Waste in a sweeper's hopper must run into a 320 × 210 mm opening in a level steel deck, and this piece covers the ledge on one side of it, out to a steel side plate 282 mm from the opening's centre. Lengthwise from that centre, at deck level, a steel chute surface rises forward from 105 mm ahead to a rounded crest 151 mm ahead and 101 mm up, and a 45° plate rises backward from 104 mm behind to the hopper's rear face at 167 mm. Litter flies in over the crest and must not meet an edge there; the same piece should serve left and right, 400 a year, carrying a few kilograms of wet waste.

The ledge is 122 mm wide, and a slope over it should be steep but end about level with the crest, or its edge would stand in the litter's way. Starting 2 mm from the opening, 40° rises 101 mm over 120 mm, which is the crest's height to within a sheet's thickness; 42° would end 7 mm higher.

It is a flat piece of 2 mm S235, laser cut, 157 mm long up the slope. The front edge slants forward as it rises, to follow the back of the chute. The rear edge slants backward along the 45° plate for the first 98 mm, then runs straight up along the hopper's rear face. Cut this way it fits its neighbours closely enough to be welded to them without filler strips.

There are no bends, holes or countersinks, so the sheet has no hand: turned over, it fits the other side.

CAD program (FreeCAD, mm):

```python
"""Side slope. Fitted between the chute's crest and the rear slope; x runs up it from its lower edge, 2 from the opening (THROAT).
y runs backward, and the opening's centre is at y = 1281. CREST_Z is the crest's corner before rounding, which takes off 4."""

import math
import FreeCAD as App
import Part
from FreeCAD import Vector

CHUTE_X = 282
SHEET = 2
HOPPER_Y = (1130, 1448)
CREST_Z = 665
BAG_DECK_Z = 560
THROAT = (160, 1176, 1386)


def sin(a):
    return math.sin(math.radians(a))


def cos(a):
    return math.cos(math.radians(a))


def tan(a):
    return math.tan(math.radians(a))


def prism(points, z, depth):
    """Feature: an outline through points (x, y) at height z, extruded upward."""
    corners = [Vector(x, y, z) for x, y in points]
    wire = Part.makePolygon(corners + corners[:1])
    return Part.Face(wire).extrude(Vector(0, 0, depth))


SLOPE_ANGLE, SIDE_SLOPE_ANGLE = 45, 40

length, back, foot = (CHUTE_X - THROAT[0] - 2) / cos(SIDE_SLOPE_ANGLE), HOPPER_Y[1], THROAT[2] + 2 - SHEET / sin(SLOPE_ANGLE)
lean = (THROAT[1] - HOPPER_Y[0]) / (CREST_Z - BAG_DECK_Z - 1)
part = prism([
    (0, THROAT[1] + lean),
    (length, THROAT[1] + lean * (1 - length * sin(SIDE_SLOPE_ANGLE))),
    (length, back),
    ((back - foot) * tan(SLOPE_ANGLE) / sin(SIDE_SLOPE_ANGLE), back),
    (0, foot),
], -SHEET / 2, SHEET)

result = part
Part.show(result)
```
